A grass collector is built as two welded frames, brush head and base, held together by four 10 mm pins, two a side. This piece, on the base frame, takes the lower pin of each side: 600 a year.

Datum: the pin's axis, which runs crosswise; x forward, z up. The base frame's post is a 25.4 mm square tube whose front face is at x −20. The piece sits against the post's inner face, and the head's tube comes down beside it with 1.5 mm of play.

The upper pin, 209 mm above, sits in a close hole and takes all the vertical load. Both frames are welded, so that 209 mm will scatter by a millimetre or so on each. The lower pin takes pull and push along x: 1.2 kN over bumps. Wet and dirty, and pinned by hand.

Only fore-and-aft load arrives here, so the pin should be held along x and left free along z. That calls for a slot: 10.5 mm wide on a 10 mm pin, with 3 mm between its end centres. The frames go together by hand even when the two pin distances differ.

The piece is a flat strip of 6.35 mm S235, laser-cut, 56 mm long and 32 mm high. It laps the post by 21 mm, which gives welds along both edges, and reaches 15 mm beyond the pin's axis.

At 1.2 kN the pin presses on 10 × 6.35 mm, or 19 MPa, and the metal above and below the slot sees 1200 N / 117 mm² = 10 MPa. The thickness is there for wear at a loose pin rather than for strength.

The front corners are rounded to 8 mm, since hands work round them.

The part in CadQuery (millimetres):

```python
"""Lower post lug."""

import cadquery as cq

T64 = 6.35
MID = 25.4
HEAD_GAP = 2
HEAD_HOLE = 10.5
HEAD_SLOT = 3
BASE_NOSE = -720
POST_X = BASE_NOSE - MID / 2
POST_TOP = 666
HEAD_PINS = ((-717, POST_TOP + HEAD_GAP + MID / 2), (-700, 471.5))


def make_lower_post_lug():
    """Laps the post's inner face and takes a pin of the brush head; about that pin. The lower one's slot takes up the weldments' scatter."""
    rear = POST_X - MID / 2 + 4 - HEAD_PINS[1][0]
    low = -16
    slot = (
        cq.Workplane("XZ")
        .slot2D(HEAD_SLOT + HEAD_HOLE, HEAD_HOLE, 90)
        .extrude(20, both=True)
    )
    return (
        cq.Workplane("XZ")
        .polyline([(rear, 16), (rear, low), (15, low), (15, 16)])
        .close()
        .extrude(-T64)
        .edges("|Y and <X")
        .fillet(3)
        .edges("|Y and >X")
        .fillet(8)
        .cut(slot)
    )


result = make_lower_post_lug()
```
